Between a robot's tool flange and its carton gripper goes an adapter. The flange is 160 mm across, with six M10 threads on a 125 mm circle from 0°, a 10 mm dowel standing 7 mm proud on the same circle midway between two of them, at −30° seen from above, and a 60 mm passage for an air hose and cables that twist with the wrist. The gripper hangs on four posts of 30 mm diameter with M10 threads in their ends, at x ±170 and y ±125 mm from the flange's axis. Gripper and carton together weigh about 50 kg and are lifted at 0.5 g. Each year 800 are needed.

Both patterns lie in parallel planes, so a flat plate joins them. I laser-cut it from 6061-T6 and drill and ream it in a jig, since the dowel hole places the gripper. One pin alone doesn't fix its angle: the 11 mm holes let the plate turn about it by 0.5 mm in 121 mm, 0.24° either way. That moves the farthest post, 273 mm from the pin, by 1.1 mm, which is little for stacking cartons. The edges are then broken on the mill, and the plate is anodised with the dowel hole plugged, because a film of 0.01 mm would narrow it by about 0.01 mm and make it tight on the dowel.

It measures 380 × 290 mm, which covers the posts with 5 mm to spare. At 15 mm thickness it is strong and stiff: half of 50 kg at 1.5 g, 370 N, acts 90 mm outside the flange's rim and gives 370 × 90 / (290 × 15² / 6) = 3 MPa. It bends the plate there by 370 × 90³ / (3 × 69,000 × 290 × 15³ / 12) = 0.02 mm. The thickness also lets the 9 mm deep dowel hole end blind.

All ten screw holes are 11 mm clearance holes, because the threads are in flange and posts. The middle hole is 60 mm, like the flange's passage, so that hose and cables pass straight through.

The part in FreeCAD (millimetres):

```python
"""Tool plate."""

import math
import FreeCAD as App
import Part
from FreeCAD import Vector

CLEARANCE = {10: 11}
DRILL_POINT = 118


def polar(radius, angle):
    return radius * math.cos(math.radians(angle)), radius * math.sin(math.radians(angle))


def circle_of(d, count, first=0):
    return [polar(d / 2, first + 360 * k / count) for k in range(count)]


def corners(length, width):
    return [(i * length / 2, j * width / 2) for i, j in ((1, 1), (-1, 1), (-1, -1), (1, -1))]


DRIVES = {"A6": dict(tube=(60, 65))}
FLANGE = dict(circle=125, thread=10, dowel=10, dowel_angle=30)  # ISO 9409-1-125-6-M10
GRIPPER = dict(plate=(380, 290, 15), plate_corner=20, posts=(340, 250))


def clear_hole(point, d, depth):
    return Part.makeCylinder(d / 2, depth, Vector(*point, -depth))


def reamed_hole(point, d, depth):
    """A reamed hole with its deeper pilot drilling and drill point."""
    drill, deep = d - 0.3, depth + 2
    tip = deep + drill / 2 / math.tan(math.radians(DRILL_POINT / 2))
    profile = [(0, 0), (d / 2, 0), (d / 2, -depth), (drill / 2, -depth), (drill / 2, -deep), (0, -tip), (0, 0)]
    face = Part.Face(Part.makePolygon([Vector(x, 0, z) for x, z in profile]))
    tool = face.revolve(Vector(0, 0, 0), Vector(0, 0, 1), 360)
    return tool.translated(Vector(*point, 0))


g = GRIPPER
length, width, thickness = g["plate"]
plate = Part.makeBox(length, width, thickness, Vector(-length / 2, -width / 2, -thickness))
upright = [e for e in plate.Edges if abs(e.CenterOfMass.z + thickness / 2) < 0.01]
plate = plate.makeFillet(g["plate_corner"], upright)

tools = [clear_hole((0, 0), DRIVES["A6"]["tube"][0], thickness)]
tools += [clear_hole(p, CLEARANCE[FLANGE["thread"]], thickness) for p in circle_of(FLANGE["circle"], 6)]
tools += [clear_hole(p, CLEARANCE[10], thickness) for p in corners(*g["posts"])]
tools.append(reamed_hole(polar(FLANGE["circle"] / 2, -FLANGE["dowel_angle"]), FLANGE["dowel"], 9))

result = plate.cut(tools)
Part.show(result)
```
